We need the front half of a toy robot's left shoulder and upper arm; 100,000 a year. It meets the rear half on a vertical plane through the shoulder axis. x runs outward from the robot's middle, z up from that axis.

- The torso ends at x = 55. A 10 mm journal comes out of it on the axis.
- On the journal's end sits a clutch. Its 30 mm square hub, 2.4 mm thick, with corners rounded at 3 mm, at x = 58.6 to 61, must turn with the arm at up to 0.15 N m. The rest is 22 mm across and ends at x = 76.2.
- The elbow piece hangs at x = 83: a neck 16 mm wide, reaching 10.8 mm forward, under a head 2.2 mm thick, as wide as the neck and reaching 14 mm forward, whose underside lies at z = -25.1. It mustn't turn or drop.
- The forearm's top reaches z = -30.
- 2.6 mm screws come from behind at (70, 16) and (69.5, -17), through 8 mm posts of the rear half. These pass the joint plane and bear on this half's bosses 8 and 9 mm in front of it, in 5.6 mm sockets 1.2 mm deep.
- A cemented trim has 2.4 mm pegs at (65.5, -2) and (65.5, 7.5).

Children will grab it.

Everything inside is trapped between two halves, so this one is an open shell with ribs that all rise toward the joint plane. It is injection moulded in ABS with 1.6 mm walls, and the ribs draw straight out.

The inner wall starts 0.8 mm from the torso and is about 2.5 mm thick round a 10.4 mm journal hole. Behind it, ribs above and below leave up to 0.3 mm round the square hub and keep it from turning. At 0.15 N m its corners press with about 150 / 24 = 6 N on each half. Two more ribs keep the hub from moving outward.

The floor lies at z = -27, with a notch for the elbow's neck. The elbow's head rests on the floor, and a rib above it stops it from lifting by more than 0.7 mm.

The screw bosses are 5.4 mm across with 2.1 mm pilots. They end 8 and 9 mm in front of the joint, within reach of short screws from behind. Two 2.6 mm holes take the trim's pegs, and the lower edge is rounded at 3.5 mm for small hands.

The model, in CadQuery:

```python
"""Left upper arm front."""

import math
import cadquery as cq

WALL = 1.6
DRAFT = 1.0
PILOT, BOSS = 2.1, 5.4  # for 2.6 tapping screws
PEG_D, PEG_L = 2.4, 1.4  # pegs that locate the cemented trims; each is listed as u, v and the level of the shell under it
ELBOW_X = 83
BARREL_X = 55
SHOULDER = [(55, -29.2, 29.2, 29.2, 2), (66, -30.5, 28, 27.5, 2.1), (76, -34, 25, 25.5, 2.3), (97.5, -42, 13, 21.5, 2.5)]  # x, bottom, top, half depth, fullness
ARM_X, ARM_FLOOR, ARM_BLEND = BARREL_X + 0.8, -27, 3.5
SHOULDER_PEGS = [(65.5, -2, 27.5), (65.5, 7.5, 26.2)]
TONGUE_HALF = 8
NECK_HALF = 10.8
ARM_POSTS = [(70, 16, 8), (69.5, -17, 9)]
JOURNAL_D = 10
HUB_X = 58.6
HUB_T = 2.4


def slab(u0, u1, v0, v1, root, tip, draft=DRAFT, grow=0.0):
    """A rib, pad or pocket: the rectangle, moved outward by grow, at the level tip, wider by its draft toward root."""
    width, height = u1 - u0 + 2 * grow, v1 - v0 + 2 * grow
    lean = abs(tip - root) * math.tan(math.radians(draft))
    return (
        cq.Workplane("XZ", origin=((u0 + u1) / 2, -root, (v0 + v1) / 2))
        .rect(width + 2 * lean, height + 2 * lean)
        .workplane(offset=tip - root)
        .rect(width, height)
        .loft(ruled=True)
    )


def turned(at, profile):
    """The profile (radius, level) revolved about the line through at, square to the parting."""
    return (
        cq.Workplane("XY", origin=(at[0], 0, at[1]))
        .polyline([(r, -level) for r, level in profile])
        .close()
        .revolve(360, (0, 0, 0), (0, 1, 0))
    )


def peg(at, d, root, tip, draft=DRAFT):
    """A boss or hole: d across at the level tip, wider by its draft toward root."""
    wide = d / 2 + abs(tip - root) * math.tan(math.radians(draft))
    return turned(at, [(0, tip), (d / 2, tip), (wide, root), (0, root)])


def bore(at, d, mouth, floor):
    """A cored hole, d across at half its depth, with a lead-in at the level mouth."""
    lean = (floor - mouth) / 2 * math.tan(math.radians(0.55))
    return turned(at, [(0, mouth - 1), (d / 2 + lean + 0.3, mouth - 1), (d / 2 + lean + 0.3, mouth), (d / 2 + lean, mouth + 0.3), (d / 2 - lean, floor), (0, floor)])


def section(x, z0, z1, depth, n, mid, slope):
    """The outline across X at x: z0 to z1 high at the level mid, and out to the level depth. n: 2 an ellipse, 3 full. It leans in from mid by slope, the draft."""
    z, half, high = (z0 + z1) / 2, (z1 - z0) / 2, depth - mid
    lean = min(slope * high, 0.6 * half)
    turns = [k * math.pi / 200 for k in range(201)]
    rise = [abs(math.sin(t)) ** (2 / n) if 0 < k < 200 else 0 for k, t in enumerate(turns)]
    fine = [(z + (half - lean * r) * math.copysign(abs(math.cos(t)) ** (2 / n), math.cos(t)), mid + high * r) for t, r in zip(turns, rise)]
    run = [0]
    for a, b in zip(fine, fine[1:]):
        run.append(run[-1] + math.dist(a, b))
    points = [fine[0]]
    for k in range(1, 12):
        s = run[-1] * k / 12
        i = sum(r <= s for r in run) - 1
        points.append([a + (b - a) * (s - run[i]) / (run[i + 1] - run[i]) for a, b in zip(fine[i], fine[i + 1])])
    points.append(fine[-1])
    ways = [cq.Vector(0, -way * high, -lean).normalized() * (run[-1] / 12) for way in (1, -1)]
    curve = cq.Edge.makeSpline([cq.Vector(x, -v, u) for u, v in points], ways, parameters=list(range(13)), scale=False)
    return cq.Wire.assembleEdges([curve, cq.Edge.makeLine(cq.Vector(x, -mid, z0), cq.Vector(x, -mid, z1))])


def domed(rows, tip, depth, blunt):
    """The rows with the end at x = tip closed over depth by a dome, which keeps more of its height as blunt goes from 1 toward 0."""
    cap = []
    for f in (0.12, 0.2, 0.3, 0.4, 0.5, 0.6, 0.7, 0.8, 0.87, 0.93, 0.97, 0.99, 1):
        x = tip + depth * (1 - math.sqrt(1 - f * f))
        k = min(max(sum(r[0] <= x for r in rows), 1), len(rows) - 1)
        _, z0, z1, b, n = (p + (q - p) * (x - rows[k - 1][0]) / (rows[k][0] - rows[k - 1][0]) for p, q in zip(rows[k - 1], rows[k]))
        z = (z0 + z1) / 2
        cap.append((x, z + (z0 - z) * f, z + (z1 - z) * f, b * f**blunt, n))
    return sorted(cap + [tuple(r) for r in rows if (r[0] - tip) / depth > 1.05])


def even(rows, count):
    """Rows at even steps, on curves that pass through the given ones and never overshoot them."""
    steps = [math.hypot(b[0] - a[0], max(abs(v - u) for u, v in zip(a[1:4], b[1:4]))) for a, b in zip(rows, rows[1:])]
    rates = [[(v - u) / h for u, v in zip(a, b)] for a, b, h in zip(rows, rows[1:], steps)]
    slopes = [rates[0], *([2 * p * q / (p + q) if p * q > 0 else 0 for p, q in zip(a, b)] for a, b in zip(rates, rates[1:])), rates[-1]]
    out = []
    for i in range(count):
        s, k = i * sum(steps) / (count - 1), 0
        while k < len(steps) - 1 and s > steps[k]:
            s, k = s - steps[k], k + 1
        t, h = s / steps[k], steps[k]
        out.append([(1 + 2 * t) * (1 - t) ** 2 * a + t * (1 - t) ** 2 * h * p + t * t * (3 - 2 * t) * b + t * t * (t - 1) * h * q for a, b, p, q in zip(rows[k], rows[k + 1], slopes[k], slopes[k + 1])])
    return out


def pauldron(wall=0.0):
    """The front half of a smooth solid along X through the rows of SHOULDER, closed by a dome.
    wall: the room inside that wall, which runs past the open end and reaches 1 past the parting."""
    rows = even(SHOULDER, 40)

    def inset(k, i):
        a, b = rows[max(k - 1, 0)], rows[min(k + 1, 39)]
        return wall * math.hypot(1, (b[i] - a[i]) / (b[0] - a[0]))

    rows = [(r[0], r[1] + inset(k, 1), r[2] - inset(k, 2), r[3] - inset(k, 3), r[4]) for k, r in enumerate(rows)]
    rows[0] = (rows[0][0] - 0.2 * wall, *rows[0][1:])
    rows = even(domed(rows, rows[-1][0] - wall, wall - 14, 0.8), 22)
    near = [(rows[max(k - 1, 0)], rows[min(k + 1, len(rows) - 1)]) for k in range(len(rows))]
    steep = [min(math.hypot(1, max(abs(b[1] - a[1]), abs(b[2] - a[2])) / (b[0] - a[0])), 4) for a, b in near]
    mid = -1 if wall > 0 else 0
    return cq.Workplane(obj=cq.Solid.makeLoft([section(*r, mid, math.tan(math.radians(1.5)) * s) for r, s in zip(rows, steep)]))


def web(u0, u1, v0, v1):
    """A rib that rises from the shell's wall to the parting."""
    return slab(u0, u1, v0, v1, 70, 0, 0.55)


# screw posts
stands = [peg((u, v), BOSS, joint + 120, joint, 1.5) for u, v, joint in ARM_POSTS]

rear = HUB_X + HUB_T + 0.25  # a pocket for the square clutch hub, and a rib over the elbow's head
stands += [web(rear, rear + 1, 11.8, 16.3), web(rear, rear + 1, -16.3, -11.8)]
stands += [web(ARM_X + 1, rear + 1, 15.3, 16.3), web(ARM_X + 1, rear + 1, -16.3, -15.3)]
stands += [web(ELBOW_X - 6, ELBOW_X + 6, ARM_FLOOR + WALL + 2.9, ARM_FLOOR + WALL + 3.9)]

arm = pauldron().intersect(slab(ARM_X, 120, ARM_FLOOR, 40, -2, 35, 0.6, -0.36))
arm = arm.faces("<Z").edges("not %LINE").sort(lambda e: e.Length())[-1].fillet(ARM_BLEND)

# the room inside the shell, which leaves the ribs and bosses standing
room = pauldron(WALL).intersect(slab(HUB_X - 0.3 - WALL, 120, ARM_FLOOR, 40, -2, 35, 0.6, -0.36 - WALL))
arm = arm.cut(room.val().cut(*[stand.val() for stand in stands]))

for u, v, joint in ARM_POSTS:
    arm = arm.cut(bore((u, v), PILOT, joint, joint + 8))

# gaps for the elbow's tongue and the shoulder's journal
arm = arm.cut(slab(ELBOW_X - TONGUE_HALF - 0.1, ELBOW_X + TONGUE_HALF + 0.1, ARM_FLOOR - 3, ARM_FLOOR + 2.6, -2, NECK_HALF + 0.25, 0.6))
arm = arm.cut(cq.Workplane("YZ", origin=(50, 0, 0)).circle((JOURNAL_D + 0.4) / 2).extrude(HUB_X + 0.5 - 50))

# holes for the pegs under the trim
for u, v, level in SHOULDER_PEGS:
    arm = arm.cut(peg((u, v), PEG_D + 0.2, level + 5, level - PEG_L - 1.5))

result = arm
```
